A conveyor drum motor hangs by its fixed shaft between two slotted brackets. At the cable end, this piece joins shaft to bracket and lets the cable out.

Positions run outward from the drum's end face.
- Bracket: inner face at 3 mm; its slot takes an end 35 mm round, 21 mm across flats and 20 mm long.
- Shaft: 14.97 mm, ending at 17 mm, with an 8 mm cable bore. A flat 6.5 mm from the axis, centred at 7.5 mm, faces along the slot.
- Turning rubber lip: needs a running face at -1.5 mm, over radii 20 to 21 mm. The drum's opening is 47.5 mm.
- Elbow gland: M12 x 1.5, thread 5.5 mm long, 17 mm hexagon, sealing on the end face.
- Grease nipple: M6, towards the slot's mouth, feeding the space behind the lip.
- Load: 1,150 N sideways, 9.4 N·m in a jam.
- Hosed with detergent; no rust or flaking.
- 10,000 a year.

Detergent and the ban on flaking rule out a painted part, so this is stainless 304. Investment casting gives the flats, the conical flange and the slanted nipple pad; the bore and threads are cut afterwards.

The 45 mm flange gives the rubber lip its running face and clears the drum's opening by 1.25 mm all round. Its 3 mm outside the drum's face keeps the bracket off the turning parts.

The 15 mm bore stops on the shaft's end, 17 mm beyond the drum's face. That leaves 3 mm of wall at each flat, (21 - 15) / 2, and 6 mm for the gland's 5.5 mm thread. An M8 set screw on the shaft's flat takes the torque.

The nipple pad starts 12.5 mm from the axis, clear of the gland's hexagon, whose corners reach 9.8 mm. A groove 3 mm wide and 1.5 mm deep along the bore takes grease from the nipple to the back of the flange, so no long drilling is needed.

The part in FreeCAD (millimetres):

```python
"""Cable cap. The gland's thread is M12 x 1.5, EN 60423; its O-ring seals on the cap's end, so the shaft stays dry."""

import math

import FreeCAD as App
import Part
from FreeCAD import Vector

CAP_D = 35
CAP_FLATS = 21
CAP_L = 20
CAP_EDGE = 0.8
FLANGE_D, FLANGE_TOP_D, FLANGE_H, FLANGE_SUNK = 45, 36, 3, 1.5
CAP_END = FLANGE_H + CAP_L
SET_SCREW_Z, PAD_X, PAD_ANGLE, NIPPLE_BACK = 7.5, 12.5, 20, 6.5
CAP_BORE, CAP_BORE_END, CAP_CORE_D, GREASE_W, GREASE_DEPTH, NIPPLE_TAP = 15, 17, 10, 3, 1.5, 7  # the bore's floor seats on the shaft's end

PAD = App.Placement(Vector(-PAD_X, 0, CAP_END), App.Rotation(Vector(0, 1, 0), PAD_ANGLE - 90))
NIPPLE = PAD * App.Placement(Vector(-NIPPLE_BACK, 0, 0), App.Rotation())


def make_shaft_cap():
    """z = 0 is the drum's face; the set screw is on +x, the nipple's pad on -x."""
    r, y, z = CAP_D / 2, CAP_FLATS / 2, FLANGE_H
    x = math.sqrt(r**2 - y**2)
    profile = Part.Wire([
        Part.LineSegment(Vector(-x, -y, z), Vector(x, -y, z)).toShape(),
        Part.Arc(Vector(x, -y, z), Vector(r, 0, z), Vector(x, y, z)).toShape(),
        Part.LineSegment(Vector(x, y, z), Vector(-x, y, z)).toShape(),
        Part.Arc(Vector(-x, y, z), Vector(-r, 0, z), Vector(-x, -y, z)).toShape(),
    ])
    cap = Part.Face(profile).extrude(Vector(0, 0, CAP_L))
    pad = Part.makeBox(2 * CAP_D, CAP_D, CAP_L, Vector(-CAP_D, -CAP_D / 2, 0))
    cap = cap.cut(pad.transformed(PAD.toMatrix()))
    cap = cap.makeFillet(CAP_EDGE, [e for e in cap.Edges if e.BoundBox.ZMax > FLANGE_H + 1])

    flange = Part.makeCylinder(FLANGE_D / 2, FLANGE_SUNK, Vector(0, 0, -FLANGE_SUNK))
    flange = flange.fuse(Part.makeCone(FLANGE_D / 2, FLANGE_TOP_D / 2, FLANGE_H))
    cap = cap.fuse(flange).removeSplitter()

    # grease groove from the nipple to the seals
    groove_l = FLANGE_SUNK + CAP_BORE_END - 1
    groove = Part.makeCylinder(GREASE_W / 2, groove_l, Vector(-CAP_BORE / 2, 0, -FLANGE_SUNK))
    groove = groove.fuse(Part.makeBox(CAP_BORE / 2, GREASE_W, groove_l, Vector(-CAP_BORE / 2, -GREASE_W / 2, -FLANGE_SUNK)))
    cap = cap.cut(groove)

    for d, end in ((CAP_CORE_D, CAP_BORE_END + 1.5), (CAP_BORE, CAP_BORE_END)):
        cap = cap.cut(Part.makeCylinder(d / 2, CAP_END, Vector(0, 0, end - CAP_END)))

    cap = cap.cut(Part.makeCylinder(4, CAP_D, Vector(0, 0, SET_SCREW_Z), Vector(1, 0, 0)))
    for radius, depth in ((3, NIPPLE_TAP), (2.5, NIPPLE_TAP + 1.5)):
        hole = Part.makeCylinder(radius, depth, Vector(0, 0, -depth))
        cap = cap.cut(hole.transformed(NIPPLE.toMatrix()))
    return cap.removeSplitter()


cap = make_shaft_cap().cut(Part.makeCylinder(6, CAP_END))

result = cap.removeSplitter()
Part.show(result)
```
